This part fixes a hydraulic coupler in a manifold port and guides the coupler's core, which slides 5 mm through it; 20,000 are needed a year. Measured inward from the port's face, the port has an M46 x 1.5 thread to 12 mm, a 43.5 mm bore, a 45-degree step from 14 to 15 mm and a 41.5 mm sealing bore, while the core has a 34.4 mm collar whose rear end must stop at 6.5 mm, a 32.85 mm neck to be sealed, and a piston whose face must stop at 21 mm, with a 2 mm oil hole in the neck 1.6 mm ahead of that face to be kept open. Oil at 350 bar behind the part pushes it outward over 505 mm², a hose loads the collar sideways with about 730 N, mud and wash water reach the front, a spanner must turn it there, and outside the port it has a 52 mm circle and 11 mm of length.

The thrust is 505 × 35 = 17.7 kN, so I take 42CrMo4, turned from tube and zinc plated against wash water. A hexagon outside the thread would measure 53 mm across corners, over the 52 mm allowed. The six flats are therefore milled into the thread's diameter, 41 mm across and 9 mm long, open to the front.

A 35 mm counterbore clears the collar, and its floor is the inward stop. A groove near the front holds a PTFE wear ring, which takes the side load at about 5 MPa; 1.7 mm of wall remains between that groove and the flats. The ring has 0.1 mm of play on the collar, so it does not wipe it, and alone it would let mud and wash water through to the neck seal. A second groove, 37.4 mm in diameter and from 1.2 to 3.8 mm behind the front face, therefore holds a polyurethane wiper, moulded to fit, with its lip toward the front; that leaves 1.8 mm of wall under the flats. The collar enters from the front, against the lip, so the lip is 34 mm wide when free: it grips the 34.4 mm collar, and the 0.3 mm chamfer on the collar's rear end, 33.8 mm at its tip, opens it.

The 33 mm bore has a groove for the neck seal, and the outside has one for the port seal. Both are 4.7 mm wide, for a 2.5 mm O-ring squeezed 14 % and a backup ring. At the rear the bore opens to 35.4 mm, which leads the neck in and leaves the oil hole free.

The model, in FreeCAD:

```python
"""Mounting nut, its front face at z = 0 and +Z into the port, whose face lies at z = 10.5."""

import FreeCAD as App
import Part
from FreeCAD import Vector
from math import radians, tan

FIT, PLAY = 0.05, 0.2  # on diameter: sealed slides, open slides
EDGE = 0.3
GLAND_DEPTH = 2.15
GLAND_W = 4.7
WEAR_W, WEAR_T, WEAR_Z = 4, 1.55, 5  # ISO 10766 wear ring: it bears the hose's side load
WIPER_W, WIPER_T, WIPER_Z = 2.6, 1.5, 1.2  # polyurethane wiper, its lip toward the front: it keeps mud and water out
BLOCK_BORE = 41.5
BLOCK_FIT = 0.1
LAND_D = BLOCK_BORE - BLOCK_FIT
LIP_D, LIP_W = 40.5, 1
POCKET_D = 34.6
BODY_AT = 1
COLLAR_D = POCKET_D - PLAY
WEAR_BORE = COLLAR_D + 2 * FIT  # the plated collar runs free in the wear ring, also when hot
BODY_L = 50
NUT_AT, NUT_L = 34, 31.5
MOUNT_THREAD = 46
THREAD_TO = 22.2
HEX_AF, HEX_L, HEX_ROOT_R, HEX_FACE_D, HEX_CHAMFER = 41, 9, 0.5, 40.4, 25  # ISO 272 spanner size
PILOT_D, PILOT_TO, COUNTERBORE_D = 43.4, 25.5, 35
FUNNEL_D, FUNNEL_L = 35.4, 3.3  # leads the neck in and keeps the neck's oil hole open
NECK_BORE = 33
NECK_FIT = 0.15
NECK_D = NECK_BORE - NECK_FIT
COUNTERBORE_L = BODY_AT + BODY_L - NUT_AT
NUT_GLAND = (BLOCK_BORE - 2 * GLAND_DEPTH, NUT_L - LIP_W - GLAND_W, GLAND_W)
NECK_GLAND = (NECK_D + 2 * GLAND_DEPTH, COUNTERBORE_L + 2.5, GLAND_W)
WEAR_GROOVE = (WEAR_BORE + 2 * WEAR_T, WEAR_Z, WEAR_W + PLAY)
WIPER_GROOVE = (COLLAR_D + 2 * WIPER_T, WIPER_Z, WIPER_W)


def cut_groove(groove, from_d, to_d):
    """Gives the outline of a groove, from the diameter from_d to its floor and back to to_d."""
    floor_d, z, width = groove
    return [(from_d, z), (floor_d, z), (floor_d, z + width), (to_d, z + width)]


NUT_OUTSIDE = [
    (HEX_FACE_D, 0), (MOUNT_THREAD, (MOUNT_THREAD - HEX_FACE_D) / 2 * tan(radians(HEX_CHAMFER))),
    (MOUNT_THREAD, THREAD_TO - (MOUNT_THREAD - PILOT_D) / 2), (PILOT_D, THREAD_TO),
    (PILOT_D, PILOT_TO - (PILOT_D - LAND_D) / 2), (LAND_D, PILOT_TO),
    *cut_groove(NUT_GLAND, LAND_D, LIP_D),
    (LIP_D, NUT_L - EDGE), (LIP_D - 2 * EDGE, NUT_L)]
NUT_COUNTERBORE = [
    (COUNTERBORE_D + EDGE, 0), (COUNTERBORE_D, EDGE / 2),
    *cut_groove(WIPER_GROOVE, COUNTERBORE_D, COUNTERBORE_D),
    *cut_groove(WEAR_GROOVE, COUNTERBORE_D, COUNTERBORE_D),
    (COUNTERBORE_D, COUNTERBORE_L)]
NUT_BORE = [
    (NECK_BORE + EDGE, COUNTERBORE_L), (NECK_BORE, COUNTERBORE_L + EDGE / 2),
    *cut_groove(NECK_GLAND, NECK_BORE, NECK_BORE),
    (NECK_BORE, NUT_L - FUNNEL_L), (FUNNEL_D, NUT_L)]

corners = NUT_OUTSIDE + (NUT_COUNTERBORE + NUT_BORE)[::-1]
points = [Vector(d / 2, 0, z) for d, z in corners]
profile = Part.Face(Part.makePolygon(points + points[:1]))
nut = profile.revolve(Vector(0, 0, 0), Vector(0, 0, 1), 360)

# one spanner flat, rounded at its root
flat = Part.makeBox(HEX_L, HEX_AF, 2 * HEX_L, Vector(HEX_AF / 2, -HEX_AF / 2, -HEX_L))
flat = flat.makeFillet(
    HEX_ROOT_R, [e for e in flat.Edges if abs(e.tangentAt(e.FirstParameter).y) > 0.9])
for i in range(6):
    nut = nut.cut(flat.rotated(Vector(0, 0, 0), Vector(0, 0, 1), 60 * i))

result = nut.removeSplitter()
Part.show(result)
```
